Closing the back of a fan-cooled motor and carrying its rear bearing is this part's job. Datum: the frame's rear face, in mm rearward; angles clockwise from the top, looking rearward.

- Frame: 102 bore, 110 outside, M5 threads on a 61 radius at 0, 120 and 240°.
- Bearing: 35 outside, from 1 to 12, free to slide. A wave washer behind it, 1.7 high, presses with 60 N.
- Shaft seal: 26 outside, from 15 to 22.
- Coil heads: between 64 and 88 diameter, reaching to 2.
- Fan: starts at 24.
- Cowl: 140 bore, radial M4 screws at 5, at 90, 210 and 330°. Cooling air passes forward inside it.

The bearing carries about 60 N radially. The rotor has an air gap of 0.3. Unbolted, the unit can lean on its cowl with up to 170 N. Dusty, hosed halls, up to 40 °C. 5,000 a year.

At 5,000 a year a die pays, and the loads are light, so the shield is die-cast A380, painted outside. Spigot, bearing seat and seal bore are turned in one chucking. The spigot is 101.96 mm in the 102 mm frame, so it can sit at most 0.02 mm off centre, little against a 0.3 mm air gap.

The bearing seat is 12.7 mm deep: 11 mm of bearing and 1.7 mm of washer. A 3.8 mm shoulder behind it backs the washer. The hub then steps down round the seal and ends at 22 mm, 2 mm short of the fan.

Round the hub the inside is hollowed 9 mm deep, which leaves a 3 mm end wall. The coil heads keep 7 mm behind them and nearly 4 mm outside them.

Three ears take the frame screws. Three separate posts reach out to the cowl and hold its screws. Between them the ring round the body stays open for cooling air.

CAD program (CadQuery, mm):

```python
"""Rear shield."""

import math
import cadquery as cq

DRAFT = 1.2
EDGE = 0.5
CLEAR = {4: 4.5, 5: 5.5, 6: 6.6, 8: 9}  # ISO 273 holes
PITCH = {4: 0.7, 5: 0.8, 6: 1, 12: 1.5, 20: 1.5}
BEARINGS = {6005: (25, 47, 12), 6004: (20, 42, 12), 6201: (12, 32, 10), 6202: (15, 35, 11)}  # ISO 15: bore, outside, width; open where the oil reaches them; the 6005 is 2RS, the motor's are 2Z, all three greased for life
BORE_LEAD = 1
BORE_ANGLE = 30
WAVE_H = 1.7
MOTOR_SEAL_D = 26
SLIP = 0.04
TAP_DEPTH = {4: 10.5, 5: 12, 6: 10}  # blind threads; the drill goes three pitches further
FRAME_X = 192
LUG_R = 61
LUG_ANGLES = (0, 120, 240)
SPIGOT_H = 4
SPIGOT_BORE = 95
FRAME_L, FRAME_D, STATOR_D = 110, 110, 102
LUG_TOP = 67
SHIELD_X = FRAME_X + FRAME_L
SHIELD_H, SHIELD_WALL, SHIELD_HUB_D, SHIELD_HUB_H = 12, 3, 43, 22
SHIELD_STEP = 17.5  # the hub keeps its diameter to here, behind the floor of the bearing seat
EAR_W, EAR_T, POST_W, POST_T = 12, 6, 10, 9.5
REAR_BEARING_X = SHIELD_X + 1
COWL_D = 142
COWL_T = 1
COWL_SCREW_X, COWL_ANGLES = 307, (90, 210, 330)


def tan(degrees):
    return math.tan(math.radians(degrees))


def turned(profile):
    """A solid of revolution about z through (r, z) or (r, z, radius)."""
    points = [corner[:2] for corner in profile]
    face = cq.Sketch().polygon([*points, points[0]])
    for u, v, *radius in profile:
        if radius:
            face = face.reset().vertices(cq.selectors.NearestToPointSelector((u, v, 0))).fillet(radius[0])
    return cq.Workplane("XZ").placeSketch(face.reset()).revolve(360, (0, 0, 0), (0, 1, 0))


def tapped(d):
    """A blind thread down from z = 0; its core hole goes three pitches further."""
    depth, core = TAP_DEPTH[d], (d - PITCH[d]) / 2
    bottom = depth + 3 * PITCH[d]
    return turned([(0, 0), (d / 2, 0), (d / 2, -depth), (core, -depth), (core, -bottom), (0, -bottom - core / tan(70))])


def shield_casting():
    """z = 0 bears on the frame; three ears take its screws and three posts the cowl's."""
    r, hub, spigot, floor = FRAME_D / 2, SHIELD_HUB_D / 2, STATOR_D / 2 - SLIP / 2, SHIELD_H - SHIELD_WALL
    seal = MOTOR_SEAL_D / 2 + 4
    shield = turned([(0, 1), (hub - 0.5, 1), (hub, floor, 2), (SPIGOT_BORE / 2, floor, 2), (SPIGOT_BORE / 2 + 0.7, -SPIGOT_H), (spigot - EDGE, -SPIGOT_H), (spigot, EDGE - SPIGOT_H), (spigot, 0),
                     (r, 0), (r - 0.1, 3), (r - 3.5, SHIELD_H, 3), (hub, SHIELD_H, 2), (hub - 0.3, SHIELD_STEP, 2), (seal + 0.3, SHIELD_STEP, 1), (seal, SHIELD_HUB_H), (0, SHIELD_HUB_H)])
    start = SPIGOT_BORE / 2 + 2
    for angles, end, width, height, radius in ((LUG_ANGLES, LUG_TOP, EAR_W, EAR_T, 5.5), (COWL_ANGLES, COWL_D / 2 - COWL_T - 0.1, POST_W, POST_T, 1.5)):
        face = cq.Sketch().rect(end - start, width).vertices().fillet(radius).reset()
        lug = cq.Workplane("XY", origin=((start + end) / 2, 0, 0)).placeSketch(face).extrude(height, taper=DRAFT)
        for a in angles:
            shield = shield.union(lug.rotate((0, 0, 0), (0, 0, 1), a))
    return shield


_, seat_d, width = BEARINGS[6202]
seat_h = REAR_BEARING_X - SHIELD_X + width + WAVE_H
seal_r = MOTOR_SEAL_D / 2

# bearing seat, seal bore and its lead-in
bore = turned([(0, 0), (seat_d / 2, 0), (seat_d / 2, seat_h), (seal_r, seat_h), (seal_r, SHIELD_HUB_H - BORE_LEAD),
               (seal_r + BORE_LEAD * tan(BORE_ANGLE), SHIELD_HUB_H), (0, SHIELD_HUB_H)])
frame_holes = cq.Workplane("XY").polarArray(LUG_R, 0, 360, len(LUG_ANGLES)).circle(CLEAR[5] / 2).extrude(SHIELD_H)
shield = shield_casting().cut(bore).cut(frame_holes)

# cowl screws, square to the axis
cowl_hole = tapped(4).rotate((0, 0, 0), (0, 1, 0), 90).translate((COWL_D / 2 - COWL_T, 0, COWL_SCREW_X - SHIELD_X))
for a in COWL_ANGLES:
    shield = shield.cut(cowl_hole.rotate((0, 0, 0), (0, 0, 1), a))

result = shield
```
